On the axle of a small toy car, something must keep the wheel from sliding outward and give the gear a place to stop. This small part does both. Datum: the face that runs against the bearing; depths in mm toward the gear.

- The bearing's end is 5 across with a mouth of 2.9. It stands still while this part turns at up to 82 rpm, dry.
- The axle is 2 across. It has a collar of 3.2 that lies between depths 0.1 and 0.7, and a knurl of 2.18 from depth 1.2 onward.
- The part is pressed on from the gear's side until the collar stops it.
- The gear's hub, 4.6 across, stops at depth 3.0.
- The chassis lies 8.5 from the axle.
- Thrust is 1.4 N with the motor stalled.
- 100,000 are needed a year.

I choose HDPE because it slides dry and gives way easily when a knurl is pressed into it. The load is small: 1.4 N on the running face, between 3.4 and 5 mm across, is 0.13 MPa.

The collar has to stop the ring without rubbing on the bearing. A recess 3.4 mm across and 0.7 mm deep swallows it, and the running face stands 0.1 mm proud. Behind the recess 2.3 mm of bore remain, at 1.98 mm, with a lead-in for the axle.

The length of 3 mm puts the gear's hub in its place. The outside is 5 mm at the running face, equal to the bearing, and tapers by 1 degree. The part then leaves a plain two-plate mould from its core pin, without slides.

The part in build123d (millimetres):

```python
"""Ring. Thrust ring on the axle: the face on z = 0 runs against the bearing, and its recess stops on the collar."""

from build123d import *

ON = (Align.CENTER, Align.CENTER, Align.MIN)
DRAFT = 1
LEAD_IN = 0.3
PRESS_BORE = 1.98  # 1 % tight on a 2 mm shaft; the axle's knurl bites 0.2 and takes up the mould's scatter
COLLAR_D, COLLAR_W = 3.2, 0.6  # it lies in a recess of the ring
RING_D, RING_L = 5, 3
RING_RECESS_D, RING_RECESS = COLLAR_D + 0.2, COLLAR_W + 0.1


def bore_mouths(part, d):
    return part.edges().filter_by(GeomType.CIRCLE).filter_by(lambda edge: edge.is_closed and abs(edge.radius - d / 2) < 0.001)


with BuildPart() as ring:
    with BuildSketch():
        Circle(RING_D / 2)
    extrude(amount=RING_L, taper=DRAFT)
    Cylinder(RING_RECESS_D / 2, RING_RECESS, align=ON, mode=Mode.SUBTRACT)
    Hole(PRESS_BORE / 2)
    chamfer(bore_mouths(ring, PRESS_BORE), LEAD_IN)

result = ring.part
```
